When our climber's sensor wheel loses the concrete, its axle must not slide out of the bush. Design the stop on the axle.

The axle is polycarbonate, 6 mm in diameter, with a 2 mm water bore that must stay intact. It has a groove all round, 1.6 mm wide and 4.5 mm in diameter at its bottom. With the wheel on flat concrete the groove's middle is 7 mm above the bush's end face, and the axle may move 3 mm before it stops. The bush's flat end face runs from 8 to 9.9 mm in diameter. A hose starts 13.7 mm above the bush.

The load is about 2 N from spring and weight, with light knocks. The axle also turns, and the stop has to come off for service. We build five robots a year.

The groove invites a cross pin that passes beside the axle's centre and leaves the water bore whole. A 1.5 mm spring pin sits 3.1 mm off the axis. It overlaps the axle by 0.65 mm and clears the groove's bottom by 0.1 mm. As the groove runs all round, the collar fits at any angle, and driving out the pin frees it.

The pin's hole is at mid-length of an 8 mm collar. That puts the lower face 7 − 4 = 3 mm above the bush, which is the travel asked for, and the top 2.7 mm short of the hose.

The outside is 10 mm, enough to cover the bush's flat face and to bury a 6 mm long pin. The bore is 6.05 mm. It is turned from acetal, which slides well on the bush and isn't harmed by water. The top edge has a 1 mm chamfer.

The model, in CadQuery:

```python
"""Collar. Its lower face, toward the bush, is z = 0; with the wheel on flat concrete that is 3 mm above the bush."""

import cadquery as cq

COLLAR_D, COLLAR_L, COLLAR_BORE, COLLAR_CHAMFER = 10, 8, 6.05, 1
PIN_D = 1.5
PIN_OFFSET = 3.1

collar = (
    cq.Workplane("XY")
    .circle(COLLAR_D / 2)
    .extrude(COLLAR_L)
    .faces(">Z")
    .edges()
    .chamfer(COLLAR_CHAMFER)
    .faces(">Z")
    .workplane()
    .hole(COLLAR_BORE)
)

# spring pin
pin = (
    cq.Workplane("YZ", origin=(0, PIN_OFFSET, COLLAR_L / 2))
    .circle(PIN_D / 2)
    .extrude(COLLAR_D, both=True)
)

result = collar.cut(pin)
```
